A delta robot needs its three upper arms, 900 a year. Measure from the shoulder axis and the arm's middle plane.

- Shoulder hub: 80 mm across, its end face 24 mm from the middle plane. Eight M8 screws on a 52 mm circle go in from the arm's other side, with a 6 mm dowel at radius 29. A steel clamp ring, 68 mm across and 3 mm thick, lies under their heads.
- A cap with a 69.8 mm spigot, 7 mm long, covers those screws. It has three M4 screws on an 85 mm circle.
- Elbow, 450 mm out: two M12 ball studs in line, 18 mm long, seating 55 mm to each side.
- An 8 mm zeroing pin passes through at radius 72.
- A hose clip with an M5 screw, 350 mm out and 27 mm above the centre line, on the hub's side.

The robot's base is 40 mm from the middle plane on the hub's side. Peak shoulder torque is 380 N·m, and unequal rod forces twist the arm. It must be light and stiff, and is hosed down daily.

Twist and low inertia both call for a closed, hollow section. I sand-cast it in A356 round one core, heat-treat it to T6, and machine only the hub faces, the elbow ends, the clip's pad and the holes.

The arm is 144 mm high at the hub and tapers to about 45 mm at the tip, with 5 mm walls as far as 418 mm out. The last 50 mm, which holds the studs, is solid. The peak torque is 380/0.45 = 840 N at the elbow. At 270 mm out, the section is about 71 × 54 mm with rounded corners and a modulus near 17 cm³, so it sees 840 × 180/17 000 = 9 MPa. Stiffness and castable walls decide the thickness, not strength.

The core is held through two 22 mm openings, one behind the hub and one on top near the tip, which are plugged later. The hub faces lie 34 mm from the middle plane, 6 mm clear of the base. A 70 mm recess lets in the long screws and their clamp ring, which spreads their load over the casting, and leaves an 18 mm web under the ring.

CAD program (build123d, mm):

```python
"""Upper arm. x runs along it from the shoulder axis, y points down, and z runs along that axis toward the hub; z = 0 is the middle plane."""

import math
from bisect import bisect
from functools import cache
from itertools import accumulate
from build123d import *

ARM = 450
PAIR = 170
LEAD = 0.5
DRAFT = 1.5
PITCH = {3: 0.5, 4: 0.7, 5: 0.8, 6: 1, 8: 1.25, 10: 1.5, 12: 1.75, 16: 2}
TAP_DRILL = {3: 2.5, 4: 3.3, 5: 4.2, 6: 5, 8: 6.8, 10: 8.5, 12: 10.2, 16: 14}
CLEAR = {3: 3.4, 4: 4.5, 5: 5.5, 6: 6.6, 8: 9, 10: 11, 16: 17.5}
MASTER_R = 72
MASTER_D = 8
HUB_Z = 24
SHAFT_SEAL = (80, 100, 10)
HUB_CIRCLE, HUB_DOWEL_R = 52, 29
ARM_ROWS = [(-72, -72, 72, -31, 31, 6), (10, -72, 72, -31, 31, 6), (70, -66, 60, -31, 31, 5), (160, -58, 38, -29, 29, 4),
            (270, -55, 16, -27, 27, 3.5), (370, -54, -4, -28, 28, 3.5), (420, -53, -8, -31, 31, 3.5), (468, -50, -6, -33, 33, 3.5)]
ARM_ENDS = dict(start=(72, "z"), end=(16, "flat"))
ARM_WALL, ARM_BOSS, ARM_FACE, ARM_SEAT_Z, ARM_RECESS = 5, 100, 34, 6, 70
ELBOW_D, CAP_CIRCLE, CORE_HOLE, CORE_HOLE_X = 32, 85, 22, 365
TIP_RIB, TIP_RIB_HALF = (22, -44), 4  # how far it reaches out from and up from the elbow
CLIP_BOSS, CLIP_BOSS_D = (350, -27), 16  # for a hose clip
STUD_Z = 30
STUD_THREAD = 12
STUD_LONG = 18


def sin(angle):
    return math.sin(math.radians(angle))


def cos(angle):
    return math.cos(math.radians(angle))


def tan(angle):
    return math.tan(math.radians(angle))


def polar(r, angle):
    return r * cos(angle), r * sin(angle)


def circle_of(count, diameter, start=0):
    return [polar(diameter / 2, start + k * 360 / count) for k in range(count)]


def facing(origin, normal, x_dir=None):
    return Plane(origin, x_dir=x_dir, z_dir=normal).location


UP, DOWN = (Align.CENTER, Align.CENTER, Align.MIN), (Align.CENTER, Align.CENTER, Align.MAX)
FLIP = Rot(180, 0, 0)
LUG_Y = PAIR / 2 - STUD_Z


def outline(corners, plane=Plane.XY):
    """A polygon on a plane. A third number on a corner is its chamfer, or its radius if negative."""
    points, rounds = [], []
    for before, (x, y, *edge), after in zip([corners[-1], *corners], corners, [*corners[1:], corners[0]]):
        here = Vector(x, y)
        if edge and edge[0] > 0:
            points += [here + (Vector(*other[:2]) - here).normalized() * edge[0] for other in (before, after)]
        else:
            points.append(here)
            rounds += [(here, -edge[0])] if edge else []
    face = Face(Wire.make_polygon(points))
    for here, radius in rounds:
        face = face.fillet_2d(radius, [face.vertices().sort_by_distance(here)[0]])
    return plane * (face if face.normal_at().Z > 0 else -face)


def half(*corners):
    """The half section of a round piece, from (diameter, z) corners."""
    return outline([(d / 2, *rest) for d, *rest in corners], Plane.XZ)


def drilled(d, depth):
    Cylinder(d / 2, depth, align=DOWN, mode=Mode.SUBTRACT)


def tapped(size, depth):
    """A blind tapped hole: the thread at its major diameter, and the drilled run-out under it."""
    drilled(size, depth)
    drilled(TAP_DRILL[size], depth + 2 * PITCH[size])


def seat(d, depth, lead=LEAD):
    """A bore with a lead-in chamfer."""
    drilled(d, depth)
    Cone(d / 2, d / 2 + lead, lead, align=DOWN, mode=Mode.SUBTRACT)


def drafted_block(x0, x1, y0, y1, z0, z1, corner, draft=DRAFT):
    """A round-cornered block that is widest at z = 0 and leans in above and below."""
    levels = [z for z in (z0, 0, z1) if z0 <= z <= z1]
    with BuildPart() as block:
        for z in sorted(set(levels)):
            with BuildSketch(Plane(((x0 + x1) / 2, (y0 + y1) / 2, z))):
                lean = 2 * abs(z) * tan(draft)
                RectangleRounded(x1 - x0 - lean, y1 - y0 - lean, corner)
        loft(ruled=True)
    return block.part


def section(x, y0, y1, z0, z1, n, mid, slope):
    """The outline across X at x: y0 to y1 wide at height mid, z0 to z1 high; n is 2 for an ellipse, 6 for nearly square."""
    y, wide, edges = (y0 + y1) / 2, (y1 - y0) / 2, []
    for high in (z1 - mid, z0 - mid):
        lean = min(slope * abs(high), 0.6 * wide)
        turns = [k * math.pi / 400 for k in range(401)]
        rise = [abs(math.sin(t)) ** (2 / n) if 0 < k < 400 else 0 for k, t in enumerate(turns)]
        fine = [Vector(x, y + (wide - lean * r) * math.copysign(abs(math.cos(t)) ** (2 / n), math.cos(t)), mid + high * r) for t, r in zip(turns, rise)]
        run = [0, *accumulate((b - a).length for a, b in zip(fine, fine[1:]))]
        spots = [(bisect(run, s := run[-1] * k / 12) - 1, s) for k in range(1, 12)]
        points = [fine[0], *(fine[i] + (fine[i + 1] - fine[i]) * ((s - run[i]) / (run[i + 1] - run[i])) for i, s in spots), fine[-1]]
        ways = [Vector(0, -lean, way * high).normalized() * (run[-1] / 12) for way in (1, -1)]
        edges.append(Edge.make_spline(points, ways, parameters=list(range(13)), scale=False))
    return Wire(edges)


def rounded(row, depth, how):
    """Rows that close an end over depth: a barrel about "z", or "flat" with an edge of that radius."""
    x, y0, y1, z0, z1, n, mid = row
    y, out = (y0 + y1) / 2, []
    for f in (0.12, 0.2, 0.3, 0.4, 0.5, 0.6, 0.7, 0.8, 0.87, 0.93, 0.97, 0.99, 1):
        fy, fz = {"z": (f, 1 - (1 - f) ** 4 * 1.3), "flat": (1, 1)}[how]
        edge = abs(depth) * (1 - f) * (how == "flat")
        out.append((x + depth * (1 - math.sqrt(1 - f * f)), y + (y0 - y) * fy + edge, y + (y1 - y) * fy - edge, mid + (z0 - mid) * fz + edge, mid + (z1 - mid) * fz - edge, n, mid))
    return out


def even(rows, count):
    """Rows at even steps, on curves that pass through the given ones and never overshoot them."""
    steps = [math.hypot(b[0] - a[0], max(abs(v - u) for u, v in zip(a[1:5], b[1:5]))) for a, b in zip(rows, rows[1:])]
    rates = [[(v - u) / h for u, v in zip(a, b)] for a, b, h in zip(rows, rows[1:], steps)]
    slopes = [rates[0], *([2 * p * q / (p + q) if p * q > 0 else 0 for p, q in zip(a, b)] for a, b in zip(rates, rates[1:])), rates[-1]]
    out = []
    for i in range(count):
        s, k = i * sum(steps) / (count - 1), 0
        while k < len(steps) - 1 and s > steps[k]:
            s, k = s - steps[k], k + 1
        t, h = s / steps[k], steps[k]
        out.append([(1 + 2 * t) * (1 - t) ** 2 * a + t * (1 - t) ** 2 * h * p + t * t * (3 - 2 * t) * b + t * t * (t - 1) * h * q
                    for a, b, p, q in zip(rows[k], rows[k + 1], slopes[k], slopes[k + 1])])
    return out


def sculpted(rows, count, wall=0.0, start=None, end=None):
    """A smooth solid along X through rows (x, y0, y1, z0, z1, n), parted at z = 0; with a wall, the room inside it."""
    rows = [(r[0], r[1] + wall, r[2] - wall, r[3] + wall, r[4] - wall, r[5], 0) for r in rows]
    for way, how in ((1, start), (-1, end)):
        first, rest = (rows[0], rows[1:]) if way > 0 else (rows[-1], rows[-2::-1])
        if how:
            rows = (rounded((first[0] + way * wall, *first[1:]), way * (how[0] - wall), how[1]) + rest)[::way]
    rows = even(rows, count)
    near = [(rows[max(k - 1, 0)], rows[min(k + 1, count - 1)]) for k in range(count)]
    steep = [min(math.hypot(1, max(abs(b[1] - a[1]), abs(b[2] - a[2])) / (b[0] - a[0])), 4) for a, b in near]
    return Solid.make_loft([section(*r, tan(DRAFT) * s) for r, s in zip(rows, steep)])


HUB_SCREWS = circle_of(8, HUB_CIRCLE, 22.5)
ARM_DOWEL = (HUB_DOWEL_R, 0)


@cache
def arm_outside():
    """The skin as cast, with stock on the hub's faces and the ends of the elbow bar."""
    face, end = ARM_FACE + 2, LUG_Y + 2
    with BuildPart() as arm:
        add(sculpted(ARM_ROWS, 36, **ARM_ENDS))
        revolve(half((0, -face), (ARM_BOSS, -face), (ARM_BOSS + 4, 0), (ARM_BOSS, face), (0, face)), Axis.Z)
        revolve(half((0, -face), (ARM_RECESS - 5, -face), (ARM_RECESS - 8, -1, -6), (0, -1)), Axis.Z, mode=Mode.SUBTRACT)  # the recess as cast
        with Locations((ARM, 0)):
            add(Solid.revolve(half((0, -end), (ELBOW_D - 4, -end), (ELBOW_D + 4, 0), (ELBOW_D - 4, end), (0, end)), 360, Axis.Z))
            add(drafted_block(-14, 13, -30, 2, -26, 26, 8, 3))
            add(drafted_block(0, *TIP_RIB, 0, -TIP_RIB_HALF, TIP_RIB_HALF, 5, 10))  # the rib down the middle of the tip
        with Locations(CLIP_BOSS):
            Cone(CLIP_BOSS_D / 2 + 3, CLIP_BOSS_D / 2, face, align=UP)
    return arm.part


@cache
def arm_room():
    """The core: it prints out behind the hub and on top near the tip."""
    with BuildPart() as room:
        add(sculpted(ARM_ROWS, 36, ARM_WALL, **ARM_ENDS))
        split(bisect_by=Plane.YZ.offset(ARM - 32), keep=Keep.BOTTOM)
        Cylinder(ARM_BOSS / 2 - 1, 100, mode=Mode.SUBTRACT)
        with Locations((MASTER_R, 0)):
            Cylinder(MASTER_D / 2 + ARM_WALL, 100, mode=Mode.SUBTRACT)
        with Locations((*CLIP_BOSS, ARM_FACE - 17)):
            Cylinder(CLIP_BOSS_D / 2, 17, align=UP, mode=Mode.SUBTRACT)
        with Locations(facing((-55, 0, 0), (-1, 0, 0)), facing((CORE_HOLE_X, -35, 0), (0, -1, 0))):
            Cylinder(CORE_HOLE / 2, 50, align=UP)
    return room.part


with BuildPart() as arm:
    add(arm_outside())
    add(arm_room(), mode=Mode.SUBTRACT)
    for side in (Location(), FLIP):
        with Locations(side):
            with Locations((0, 0, ARM_FACE)):
                Cylinder(ARM_BOSS / 2 + 5, 5, align=UP, mode=Mode.SUBTRACT)
            with Locations((ARM, 0, LUG_Y)):
                Cylinder(ELBOW_D / 2 + 5, 5, align=UP, mode=Mode.SUBTRACT)
                tapped(STUD_THREAD, STUD_LONG + 3)
    with Locations((*CLIP_BOSS, ARM_FACE)):
        Cylinder(CLIP_BOSS_D, 5, align=UP, mode=Mode.SUBTRACT)
        tapped(5, 10)
    with Locations((0, 0, ARM_FACE)):
        seat(SHAFT_SEAL[0], ARM_FACE - HUB_Z, 1)
        with Locations((MASTER_R, 0)):
            drilled(MASTER_D, 2 * ARM_FACE)
    with Locations((0, 0, HUB_Z)):
        with Locations(*HUB_SCREWS):
            drilled(CLEAR[8], HUB_Z - ARM_SEAT_Z)
        with Locations(ARM_DOWEL):
            drilled(6, 11)
    with Locations(FLIP), Locations((0, 0, ARM_FACE)):
        seat(ARM_RECESS, ARM_FACE + ARM_SEAT_Z)
        with Locations(*circle_of(3, CAP_CIRCLE)):
            tapped(4, 10)

result = arm.part
```
